- Job: closes the rear of a lift table's base, and carries two swivel castors and the handle's brackets.
- Datum: the rails' rear ends, their underside and the table's centre plane.
- Rails: two channels, 50 mm high, from 170 to 205 mm off centre.
- Castors: below the rails, swivel axes 55 mm ahead and 188 mm off centre; four M8 bolts each, on 71 mm lengthwise by 84 mm across.
- Pump beam: 382 mm long, top level with the rails' underside, rear face 113 mm ahead, corners R12.
- Handle brackets: 35 mm wide, 192 mm off centre, behind the rails, tops 56 mm up.
- Two safety bars, 8 mm thick, pass out rearward 120 mm off centre, from 11 mm up.
- Safety racks: two toothed plates that catch these bars, 8 mm thick, 120 mm off centre, welded to this part; rear ends and undersides level with the rails', lower rear corners chamfered 5 mm, tops 11 mm up.
- A cable grommet for a 12 mm hole sits 80 mm right of centre, 25 mm up.
- The lowered deck's skirt comes down to 70 mm.
- Load: up to 2.9 kN per castor. Indoors, oily. 2,000 a year.

One angle can do all of this: a flat leg below the rails for the castors, and an upright leg behind them for the brackets. I laser cut it from 5 mm S235 and fold it once, then weld and powder coat it.

The rails lie on the flat leg and butt against the upright one. The bend's radius would foul their lower corners, so two 36 mm windows open the bend there. The racks' chamfered corners clear its 5 mm inside radius without a window. The castor bolts straddle each rail, and the swivel axis is within 1 mm of the rail's middle, so the rail backs the castor, not the sheet alone.

The upright leg ends 3 mm below the lowered skirt and is cut down to 56 mm between the rails. Two open slots, 16 mm wide, let the 8 mm safety bars out. A tongue at the front reaches over the pump beam's rounded corner, so that the two can be welded.

The model, in CadQuery:

```python
"""Rear member.

The origin is the angle's outer heel on the centre plane, 5 mm behind the rails' rear ends
and 5 mm below their underside; x runs forward, y to the left and z up.
"""

import cadquery as cq

DECK_Z = 290
SKIRT = 50
DECK_T = 3
CHANNEL_H = 50
CHANNEL_W = 35
RAIL_Y = 205
RAIL_Z = 170
REAR_X, REAR_L, REAR_W, REAR_T, REAR_TOP = -425, 114, 490, 5, 226
TONGUE_L = 6.25  # joins the rear member to the pump beam
MOUTH_Y = RAIL_Y - CHANNEL_W
APRON_Y = 197
APRON_T = 12
BEAM_L = 2 * APRON_Y - APRON_T
CABLE_Y, CABLE_Z, CABLE_HOLE = -80, 195, 12  # hole for the release cable
CASTOR_X, CASTOR_Y, CASTOR_Z, CASTOR_HOLES = -365, 188, RAIL_Z - REAR_T, (71, 84)
PIVOT_Z = RAIL_Z + CHANNEL_H / 2
PROP_W = 24
PROP_Y = 120
PROP_SLOT = 16
SPUR_H = 9
RACK_FLOOR = PIVOT_Z - PROP_W / 2 - SPUR_H
RACK_TOP = RACK_FLOOR + 7
UP = (True, True, False)
SIDES = (-1, 1)


def l_section(plane, width, depth, t):
    """A folded L: its heel at the origin, its legs along x and y."""
    return (
        cq.Workplane(plane)
        .moveTo(0, depth)
        .lineTo(0, 2 * t)
        .tangentArcPoint((2 * t, 0), relative=False)
        .lineTo(width, 0)
        .lineTo(width, t)
        .lineTo(2 * t, t)
        .tangentArcPoint((t, 2 * t), relative=False)
        .lineTo(t, depth)
        .close()
    )


member = l_section("XZ", REAR_L, DECK_Z - DECK_T - SKIRT - CASTOR_Z, REAR_T).extrude(REAR_W / 2, both=True)
member = member.union(
    cq.Workplane("XY", origin=(REAR_L, 0, 0)).box(TONGUE_L, BEAM_L - 2, REAR_T, centered=(False, True, False))
)
member = member.cut(  # lower between the rails
    cq.Workplane("XY", origin=(0, 0, REAR_TOP - CASTOR_Z)).box(REAR_L, 2 * MOUTH_Y, SKIRT, centered=UP)
)
member = member.cut(  # below the racks' range the safety bars pass out here
    cq.Workplane("XY", origin=(0, 0, RACK_TOP - CASTOR_Z))
    .pushPoints([(0, s * PROP_Y) for s in SIDES])
    .box(REAR_L, PROP_SLOT, SKIRT, centered=UP)
)
member = member.cut(  # windows in the bend take the rails' corners
    cq.Workplane("XY")
    .pushPoints([(0, s * (RAIL_Y - CHANNEL_W / 2)) for s in SIDES])
    .box(4 * REAR_T, CHANNEL_W + 1, 4 * REAR_T)
)
member = member.cut(
    cq.Workplane("XY")
    .pushPoints([(CASTOR_X - REAR_X, s * CASTOR_Y) for s in SIDES])
    .rect(*CASTOR_HOLES, forConstruction=True)
    .vertices()
    .circle(4.5)
    .extrude(REAR_T)
)
member = member.cut(
    cq.Workplane("YZ").moveTo(CABLE_Y, CABLE_Z - CASTOR_Z).circle(CABLE_HOLE / 2).extrude(REAR_T)
)

result = member
```
